- Turns a drone motor's drive through a right angle and slows it about 4.2 times.
- Datum: where the upright rotor axis crosses the level motor axis.
- Pinion: 9 teeth, module 0.3, pressure angle 20°, profile shift +0.3 module, tip radius 1.73, lying 4.2 to 8.3 from the rotor axis. This gear runs above it.
- Shaft: 1.5 diameter, knurled, with a 2.4 collar whose top is 1.35 below the datum.
- Upper bush: 4.6 diameter, 1.55 bore, underside 3.0 above the datum. The gear passes the lift to it, 0.38 N, and keeps it from dropping out. Wanted float here: 0.02.
- Pod: inside radius 6.6.
- Torque 3.5 mN·m steady, 7 at most; up to 8,200 rpm; no oil bath, no seal.
- Required: 800,000 a year.

Nine pinion teeth times 4.2 gives 38 teeth. They stand on the underside of a disc 12.5 across, between radii 5.5 and 6.2. I mould the gear in acetal, which slides dry and holds fine teeth.

At 7 mN·m the tooth force is 7 / 5.5 = 1.3 N. Taken at the tip of one tooth, 0.68 high and 0.64 thick at its narrow inner root, that bends it to 6 × 1.3 × 0.68 / (0.7 × 0.64²) = 18 MPa, and half as much in steady running. Toward the outside the teeth widen at the root and narrow at the tip, to follow the pinion.

The hub is long, 4.33 mm, because it does three jobs. It grips the knurl with a 1.48 bore, rests on the collar, and ends 0.02 under the bush to take the lift. At 3.8 across it also covers enough of the bush to keep it in. The disc is 0.85 thick, with five round holes.

CAD program (CadQuery, mm):

```python
"""Crown gear. The rotor's axis is z, upward; the brief's datum lies at z = 4.6, the height of the motor's axis."""

import cadquery as cq

FINE_LEAD = 0.15
MOTOR_Z = 4.6
CROWN_TEETH = 38
CROWN_INNER, CROWN_OUTER, CROWN_TIP, CROWN_ROOT = 5.5, 6.25, 1.25, 1.93
CROWN_TOOTH = ((0.125, 0.32), (0.08, 0.46))  # half widths at tip and root: inner end, outer end
SHAFT_D = 1.5
CROWN_SEAT = 3.25
UPPER_BUSH_Z = 7.6
GEAR_HUB_D = 3.8
END_FLOAT = (0.02, 0.05)


tip, root = MOTOR_Z + CROWN_TIP, MOTOR_Z + CROWN_ROOT
inner_end, outer_end = [
    [(-a, tip), (a, tip), (b, root), (b, root + 0.3), (-b, root + 0.3), (-b, root)]
    for a, b in CROWN_TOOTH
]
tooth = (
    cq.Workplane("YZ", origin=(CROWN_INNER, 0, 0))
    .polyline(inner_end).close()
    .workplane(offset=CROWN_OUTER - 0.05 - CROWN_INNER)
    .polyline(outer_end).close()
    .loft(ruled=True)
    .val()
)
teeth = (
    cq.Workplane("XY")
    .polarArray(0, 0, 360, CROWN_TEETH)
    .eachpoint(lambda loc: tooth.moved(loc))
)

disc = cq.Workplane("XY", origin=(0, 0, root)).circle(CROWN_OUTER).extrude(0.85)
hub = (
    cq.Workplane("XY", origin=(0, 0, CROWN_SEAT))
    .circle(GEAR_HUB_D / 2)
    .extrude(UPPER_BUSH_Z - END_FLOAT[0] - CROWN_SEAT)
)
holes = cq.Workplane("XY").polarArray(3.5, 0, 360, 5).circle(1.1).extrude(10)
bore = cq.Workplane("XY").circle((SHAFT_D - 0.02) / 2).extrude(10)

gear = (
    disc.union(hub)
    .union(teeth)
    .cut(holes)
    .cut(bore)
    .faces("<Z")
    .edges(cq.selectors.RadiusNthSelector(0))
    .chamfer(FINE_LEAD)
)

result = gear
```
